We need a ring that finishes both ends of a hip drum. One design must fit front and rear; with two drums in each robot that makes 4,000 a year.

Distances run along the drum's axis from its middle. The drum's skin has radius 55 and ends at 37. From there a shoulder of radius 52.5 runs to an end face at 42.3, with three M2.5 threads on a 99.6 mm circle. At the front, M4 screw heads on an 81 mm circle stand up to 42.

The leg's arms turn past the drum with their inner faces at 45.5. Each arm has a boss on the axis, up to 67 mm across, that reaches into the drum. Touch and dust are the only loads.

Only 3.2 mm lies between the drum's end face and the turning arms. The ring's flange is 2.2 mm thick and ends at 44.5, which leaves the arms 1 mm. The M4 heads stay 0.3 mm below it.

A skirt, a little over 2 mm thick, slips over the drum's shoulder. It centres the ring and carries the 55 mm radius on across the joint, with a gap of 0.2 mm. The outer edge is bevelled.

The bore of 80 mm clears the larger boss by 6.5 mm all round, so the same ring serves both ends.

It is injection moulded in PC-ABS. All its features lie along the axis, so a plain two-part mould forms the ring complete with its three countersinks. Raised heads would use up the gap to the arms.

The model, in OpenSCAD:

```openscad
// End ring.

$fn = 192;

DRAFT = tan(1.5);  // the upright sides of covers and castings lean so much
CLEARANCE = 2.9;   // for an M2.5 screw
SINK = 2.24 * 2.5;
DRUM_R = 55;
DRUM_HALF = 37;
DRUM_END = 44.5;
DRUM_SEAT = [52.5, 42.3];  // radius, end
END_RING_PCD = 99.6;
END_RING_BORE = 80;

foot = DRUM_HALF + 0.2;
end = DRUM_SEAT[1];
eps = 0.6;

// The radius of the seat at a height; it narrows towards its end.
function seat_r(z) = DRUM_SEAT[0] + 0.25 - DRAFT * (z - foot + 1);

module end_ring_moulding() {
    rotate_extrude()
        polygon([
            [seat_r(foot), foot],
            [DRUM_R, foot],
            [DRUM_R - 0.08, end - 1.6],
            [DRUM_R - 2.1, DRUM_END],
            [END_RING_BORE / 2 + 0.6, DRUM_END],
            [END_RING_BORE / 2, end],
            [seat_r(end), end]
        ]);
}

// A countersunk clearance hole, down from the origin.
module screw_hole(depth) {
    r = CLEARANCE / 2;
    sink_depth = SINK / 2 - r;
    translate([0, 0, -depth - eps])
        cylinder(r = r, h = depth + 2 * eps);
    translate([0, 0, -sink_depth])
        cylinder(r1 = r, r2 = SINK / 2 + eps, h = sink_depth + eps);
}

module end_ring_holes() {
    for (k = [0:2])
        rotate([0, 0, 30 + k * 120])
            translate([END_RING_PCD / 2, 0, DRUM_END])
                screw_hole(DRUM_END - end);
}

// The drum's axis lies along x.
rotate([90, 0, 90])
    difference() {
        end_ring_moulding();
        end_ring_holes();
    }
```
